One elastic cord ties a thumb extension back to a padded cloth cuff on the wrist. This part holds the cord's end at the cuff's front edge, on the thumb's side.

The cord arrives from the front as two strands, each 1.5 mm thick. Behind the part they are tied in a stopper knot 5.5 mm across and 3.4 mm long. The knot can pull forward with 5 N, and the cord swings about as the thumb moves, so it must not slip out sideways or upward.

Let x = 0 be the cuff's front edge, x pointing to the hand. The cuff reaches back 36 mm. Across, its surface is flat for 4 mm and then curves away at a radius of 21 mm. It is soft and can be stitched. Worn indoors; 100 pieces a year.

Because the cord swings, I close the hole all round instead of using an open notch. The part is a small ring on a pad, printed in PA12 powder. It stands on end, so that each layer through the bridge is one whole ring.

The hole is 3.6 mm: it passes two strands, 3 mm together, and stops the 5.5 mm knot. The ring is 6 mm across and 2.5 mm thick, which leaves 1.2 mm at each side. If the whole 5 N pulled at the very top, the legs would see under 7 MPa.

The pad is 10 x 7 x 1 mm with rounded corners. At 7 mm wide it overhangs the cuff's flat by only 1.5 mm a side, so it sits down without rocking. Four 1.2 mm stitch holes lie behind the ring, where the thread resists the ring's tipping forward. The knot rests above the front pair.

CAD program (CadQuery, mm):

```python
"""Thumb eye. A bridge for the thumb's cord on a pad that is sewn to the cuff; x = 0 at its front."""

import cadquery as cq

RAIL_THICK = 2.5
EYE_D, EYE_HOLE = 6, 3.6
EYE_PAD_LENGTH, EYE_PAD_WIDTH, EYE_PAD_THICK, STITCH_D = 10, 7, 1, 1.2
EYE_HEIGHT = EYE_PAD_THICK + EYE_HOLE / 2 + 0.1

pad = (
    cq.Workplane("XY", origin=(-EYE_PAD_LENGTH / 2, 0, 0))
    .box(EYE_PAD_LENGTH, EYE_PAD_WIDTH, EYE_PAD_THICK, centered=(True, True, False))
    .edges("|Z")
    .fillet(2)
    .faces(">Z")
    .workplane(origin=(-EYE_PAD_LENGTH * 0.65, 0, 0))
    .rarray(3, 3.6, 2, 2)
    .hole(STITCH_D)
)

eye = (
    cq.Workplane("YZ", origin=(-0.5, 0, 0))
    .moveTo(-EYE_D / 2, 0)
    .lineTo(EYE_D / 2, 0)
    .lineTo(EYE_D / 2, EYE_HEIGHT)
    .threePointArc((0, EYE_HEIGHT + EYE_D / 2), (-EYE_D / 2, EYE_HEIGHT))
    .close()
    .moveTo(0, EYE_HEIGHT)
    .circle(EYE_HOLE / 2)
    .extrude(-RAIL_THICK)
)

result = pad.union(eye)
```
